One shaft carries a gear at its foot and a propeller at its top, in a toy quadcopter that often crashes. Heights are from the underside of the gear's hub.

- The gear is plastic, 2 mm bore, hub from 0 to 5.2 mm. The shaft must push it upward with the full lift of 0.5 N.
- Two bronze bushes of 2 mm bore, at 5.8 to 7.8 mm and 25.6 to 27.6 mm.
- A collar from 27.6 to 28.7 mm grips the shaft.
- The propeller's hub starts at 28.7 mm. The shaft's tip stops it at 37.3 mm, and a flat 0.52 mm from the axis drives it near the tip.
- A 1 mm screw crosses the hub at 32.5 mm, its axis 1 mm beside the shaft's. It must lock the propeller against pulling off.
- 7 mN·m, 5,100 rpm; 400,000 a year.

At 400,000 a year the head is upset from wire, since turning it would waste a 3 mm bar on a 2 mm shaft. The steel is 23MnB4, which heads well and can then be hardened against bending in crashes. It is ground where it runs, and plated.

The head is 3 mm across and 0.7 mm thick. It sits under the gear, so lift does not rely on the press fit. Above it a knurl of 2.05 mm bites into the gear's 2 mm bore. The rest is 1.96 mm, which slips through the gear and runs in the bushes with 0.04 mm of play.

Two flats lie 0.5 mm from the axis. The one at the tip, 2.7 mm long, drives the propeller. The other is a notch 1.3 mm wide at the screw, which lies in it like a cotter. The notch leaves 1.48 mm of the diameter, and there is no cross hole to start a crack. But square inner corners could start one too, when a crash bends the hardened shaft. So the inner corners of both flats have a radius of 0.2 mm. The screw's own radius is 0.5 mm, so it clears them and still lies on the notch's floor. The whole shaft is 38 mm long.

The model, in CadQuery:

```python
"""Rotor shaft, tip up. The underside of the gear's hub, from which the brief's heights count, lies at z = 17."""

import cadquery as cq

GEAR_HUB_Z = 17
SHAFT_D, SHAFT_L = 2, 38
SHAFT_PLAY = 0.04
JOURNAL_D = SHAFT_D - SHAFT_PLAY  # it slips through the gear's bore
SHAFT_HEAD_D, SHAFT_HEAD = 3, 0.7
SHAFT_Z = GEAR_HUB_Z - SHAFT_HEAD
SHAFT_TOP = SHAFT_Z + SHAFT_L
KNURL_D, KNURL_Z = 2.05, (17.6, 21.6)  # over its crests; it stretches the gear's bore by 2.5%
FLAT_X, FLAT_L, NOTCH = 0.5, 2.7, 1.3  # the flat at the tip drives the propeller, and its screw lies in the notch under it
FLAT_R = 0.2  # in the inner corners of both, where a crash could start a crack; the screw clears it
CROSS_Z = 49.5  # the propeller's screw, a cotter: it cuts its thread in the hub before, beside and behind the shaft, whose notch backs it


def shaft_profile(journal):
    """Half of the headed shaft, as radius and height: head, knurled seat, and the journal at the given diameter."""
    head, seat, r = SHAFT_Z + SHAFT_HEAD, KNURL_D / 2, journal / 2
    step = [(seat, KNURL_Z[1] - 0.2), (r, KNURL_Z[1])] if r < seat else []
    return [(0, SHAFT_Z), (SHAFT_HEAD_D / 2 - 0.2, SHAFT_Z), (SHAFT_HEAD_D / 2, SHAFT_Z + 0.2), (SHAFT_HEAD_D / 2, head), (seat + 0.15, head), (seat, head + 0.15), *step,
            (r, SHAFT_TOP - 0.3), (r - 0.15, SHAFT_TOP), (0, SHAFT_TOP)]


SHAFT_FLATS = ((CROSS_Z - NOTCH / 2, CROSS_Z + NOTCH / 2), (SHAFT_TOP - FLAT_L, SHAFT_TOP + 1))  # the upper one runs out over the tip

shaft = cq.Workplane("XZ").polyline(shaft_profile(JOURNAL_D)).close().revolve(360, (0, 0, 0), (0, 1, 0))
for low, high in SHAFT_FLATS:
    flat = (
        cq.Workplane("XZ")
        .center(FLAT_X, low)
        .rect(SHAFT_D, high - low, centered=False)
        .extrude(SHAFT_D, both=True)
        .edges("|Y and <X")
        .fillet(FLAT_R)
    )
    shaft = shaft.cut(flat)

result = shaft
```
